The hollow base of a floor-standing robot is open underneath, and coolant collects on the floor around it. Please close it.

Measure from the base's vertical axis, x forward. The milled rim lies 8 mm above the floor. Its edge follows a 215 mm radius and, at the back, a tail 300 mm wide that ends at x = -300; from about x = -220 back the tail is 310 mm wide. The soles of the feet begin 222 mm out. The rim has ten M5 threads at (193, ±78), (98, ±184), (-36, ±205), (-200, ±143) and (-291, ±105).

A 3 mm foam gasket goes between and must be squeezed to 2 mm. Nothing may touch the floor, screw heads included. The only load is the foam's push. We need 1,500 a year.

Height decides this part. Of the 8 mm under the rim the squeezed gasket takes 2. A 2 mm sheet leaves 4 mm, and an M5 button head, 2.75 mm high, then clears the floor by 1.25 mm. A 3 mm sheet would leave only 0.25 mm.

The sheet is plain flat DC01, laser cut and zinc plated against the coolant. With no bends it needs no tool of its own. Its outline follows the rim: a disc of 215 mm radius joined to a 300 mm tail, with 12 mm corners. Only along the last 80 mm of the tail does the rim stand out past it, by 5 mm on each side. It covers the whole gasket and stays 7 mm clear of the soles.

The ten holes are 5.5 mm, which gives the M5 screws room for the casting's spread. The longest free edge between screws is 210 mm, across the tail, and that is where the foam's squeeze should be checked first.

Foam alone would not stop the screws at 2 mm: tightened, they would flatten it around themselves and bow the sheet between them. So each screw goes through a zinc plated steel spacer 2 mm thick, 5.3 mm in the bore and 8 mm outside, between sheet and rim, and can be drawn up tight. The gasket's designer is asked for 8 mm holes to take them. The spacers set the 2 mm only at the screws; between them the foam's push still bends the sheet, so the check across the tail stands.

The part in CadQuery (millimetres):

```python
"""Bottom cover."""

import math
import cadquery as cq


def polar(radius, angle, centre=(0, 0)):
    return (centre[0] + radius * math.cos(math.radians(angle)), centre[1] + radius * math.sin(math.radians(angle)))


def both_sides(points):
    return [(u, side * v) for u, v in points for side in (1, -1)]


FOAM_SQUEEZED = 2  # set by a steel spacer of this thickness at each screw
DRUM_R = 215
DRUM_BOTTOM = 8
BOX_JOINT = -300
BOX_WIDE = 300
BOTTOM_TAPS = both_sides([*(polar(DRUM_R - 7, a) for a in (22, 62, 100)), (-200, 143), (-291, 105)])
BOTTOM_SHEET = 2
BOTTOM_LEVEL = DRUM_BOTTOM - FOAM_SQUEEZED - BOTTOM_SHEET


def sheet():
    return cq.Workplane("XY", origin=(0, 0, BOTTOM_LEVEL))


def underside():
    """The drum and the cable box, seen from below."""
    drum = sheet().circle(DRUM_R).extrude(BOTTOM_SHEET)
    box = (
        sheet()
        .center(BOX_JOINT / 2, 0)
        .rect(-BOX_JOINT, BOX_WIDE)
        .extrude(BOTTOM_SHEET)
        .edges("|Z")
        .fillet(12)
    )
    return drum.union(box)


screw_holes = sheet().pushPoints(BOTTOM_TAPS).circle(5.5 / 2).extrude(BOTTOM_SHEET)

result = underside().cut(screw_holes)
```
